- A hydraulic cylinder pushes a robot's forearm through this pin, which stands out from one side plate only.
- Plate: aluminium, 20 mm thick, with a 40 mm hole through it. Its outer face is the datum.
- Spherical bearing on the pin: bore 30 mm, 22 mm wide, its centre 42 mm out from the plate.
- The cylinder swings about the pin. More than 42 mm from the pin's axis, its round body comes within 4.5 mm of the plate.
- A retaining washer has to clamp the bearing's inner ring from the outer end.
- Load: 31.4 kN across the pin, reversing to 21.6 kN.
- 12 pieces a year.

The pin is a cantilever, so its root governs. I make it 36 mm thick from a 10 mm flange to the bearing. At the flange 31.4 kN × 32 mm = 1,005 N·m, which is 219 MPa in bending. That calls for 42CrMo4 and a 3 mm fillet at the root.

Aluminium would not hold such a pin by a press fit alone. A pilot of 39.96 mm enters the plate by 18 mm, and six M8 screws on a 58 mm circle hold the flange. With the flange tipping on its edge, the worst screw carries about 7.7 kN. The flange is 78 mm across, which leaves 3 mm to the swinging cylinder body.

The 30 mm journal starts at a shoulder 31 mm out and ends 0.5 mm inside the bearing's face, so the washer clamps the ring and not the pin. An M8 thread in the end takes its screw.

CAD program (CadQuery, mm):

```python
"""Cylinder pin."""

import math
import cadquery as cq

CYLINDER_Y = -114
COARSE = {3: 0.5, 4: 0.7, 5: 0.8, 6: 1, 8: 1.25, 10: 1.5, 12: 1.75}  # ISO 261
CLEARANCE = {3: 3.4, 4: 4.5, 5: 5.5, 6: 6.6, 8: 9, 10: 11, 12: 13.5}  # ISO 273, medium
DRILL_POINT = 118
PRESS_FIT = 0.02  # m6 on this 30 mm journal, N7 in a seat
SHIM = 0.5  # DIN 988; the fitter chooses the thickness that sets the elbow's pair of bearings
NILOS = 0.3  # sheet of the sealing rings that are clamped against the bearings' open sides

GE30_BORE, GE30_WIDTH = 30, 22  # spherical plain bearing GE 30, 30 x 47 x 22

SEAT_PLAY = 0.04
END_GAP = 0.5
ELBOW_HUB_LENGTH = 103 - 2 * NILOS
PIN_SHOULDER, PIN_FILLET = 36, 0.5

PLATE_IN = ELBOW_HUB_LENGTH / 2 + SHIM + NILOS
ELBOW_PLATE = 20
PLATE_OUT = PLATE_IN + ELBOW_PLATE
PIN_PILOT, PIN_FLANGE, PIN_BOLT_CIRCLE, PIN_FLANGE_THICKNESS = 40, 78, 58, 10

# The journal of the pin, whose eye is centred at reach
reach = -CYLINDER_Y - PLATE_OUT
start, end = reach - GE30_WIDTH / 2, reach + GE30_WIDTH / 2 - END_GAP

pilot = (PIN_PILOT - SEAT_PLAY) / 2
flange = PIN_FLANGE / 2
shoulder = PIN_SHOULDER / 2
journal = (GE30_BORE + PRESS_FIT) / 2
bottom = 2 - ELBOW_PLATE
top = PIN_FLANGE_THICKNESS

# The half section (radius, z) of the turned piece
piece = (
    cq.Workplane("XZ")
    .moveTo(0, bottom)
    .lineTo(pilot - 1, bottom)
    .lineTo(pilot, bottom + 1)
    .lineTo(pilot, 0)
    .lineTo(flange - 0.5, 0)
    .lineTo(flange, 0.5)
    .lineTo(flange, top - 2)
    .lineTo(flange - 2, top)
    .lineTo(shoulder + 3, top)
    .tangentArcPoint((shoulder, top + 3), relative=False)
    .lineTo(shoulder, start - 1)
    .lineTo(shoulder - 1, start)
    .lineTo(journal + PIN_FILLET, start)
    .tangentArcPoint((journal, start + PIN_FILLET), relative=False)
    .lineTo(journal, end - 1)
    .lineTo(journal - 1, end)
    .lineTo(0, end)
    .close()
    .revolve(360, (0, 0, 0), (0, 1, 0))
)

# Clearance holes for the M8 flange bolts
pin_bolts = (
    cq.Workplane("XY")
    .polarArray(PIN_BOLT_CIRCLE / 2, 0, 360, 6)
    .circle(CLEARANCE[8] / 2)
    .extrude(PIN_FLANGE_THICKNESS)
)

# M8 thread in the end of the journal, 14 deep
thread_depth = 14
drill_radius = round(8 - COARSE[8] + 0.01, 1) / 2
drill_depth = thread_depth + 2 * COARSE[8]
drill_tip = drill_depth + drill_radius / math.tan(math.radians(DRILL_POINT / 2))
pin_thread = (
    cq.Workplane("XZ")
    .polyline([
        (0, end),
        (8 / 2, end),
        (8 / 2, end - thread_depth),
        (drill_radius, end - thread_depth),
        (drill_radius, end - drill_depth),
        (0, end - drill_tip),
    ])
    .close()
    .revolve(360, (0, 0, 0), (0, 1, 0))
)

result = piece.cut(pin_bolts).cut(pin_thread)
```
